- Holds the lower LED of a stereo microscope under the centre of its glass stage, and carries the LED's heat away.
- Datum: the light's axis, in the plane of the two mounting bosses' faces; x right, y back.
- Bosses: on the underside of a cast aluminium base, at x = ±58 mm, 6 mm across, with M3 threads 10 mm deep. They face down.
- LED module: an aluminium disc 26 mm across and 1.6 mm thick, shining up. Its back lies in the datum plane. Two M2.5 x 5 screws hold it at x = ±9.5 mm.
- Heat: 5 W at most, in a vented housing; room air up to 40 °C.
- Free room: x ±80 mm, y ±60 mm, and 13 mm below the datum.
- Carries only the LED's weight.
- 2,000 a year.

Heat sets the size here, since the LED weighs almost nothing. A flat aluminium plate does both jobs: it spans the bosses and spreads the 5 W. With no bends, it is laser-cut from sheet, and its holes are drilled and tapped.

The plate is 130 x 50 mm, so its two faces give 0.013 m². At 10 W/m²K that means 5 / (10 x 0.013) = 38 K above the air inside, an estimate still to be tested. Some heat also leaves through the bosses into the cast base.

The 3 mm thickness gives the LED's M2.5 screws more than six pitches of thread. It also carries heat well: 2.5 W along 52 mm to each end loses at most 2.5 x 0.052 / (138 x 0.00015) = 6 K.

The LED and the bosses meet the same upper face, so no step is needed. Holes of 3.4 mm clear the M3 screws. The corners are rounded to 4 mm.

CAD program (FreeCAD, mm):

```python
"""Lamp bridge. z = 0 is its underside; the datum plane is its upper face, at z = 3."""

import FreeCAD as App
import Part
from FreeCAD import Vector

SIDES = (1, -1)  # right, left

BRIDGE_BOSSES, BRIDGE_T = [(s * 58, 0) for s in SIDES], 3
LED_HOLES = [(-9.5, 0), (9.5, 0)]


def bore(points, d, depth, lead=1):
    return [Part.makeCylinder(d / 2, depth + 2 * lead, Vector(x, y, -lead)) for x, y in points]


bridge = Part.makeBox(130, 50, BRIDGE_T, Vector(-65, -25, 0))
corners = [e for e in bridge.Edges if abs(e.Length - BRIDGE_T) < 1e-6]
bridge = bridge.makeFillet(4, corners)
bridge = bridge.cut(bore(BRIDGE_BOSSES, 3.4, BRIDGE_T))
bridge = bridge.cut(bore(LED_HOLES, 2.5, BRIDGE_T))

result = bridge
Part.show(result)
```
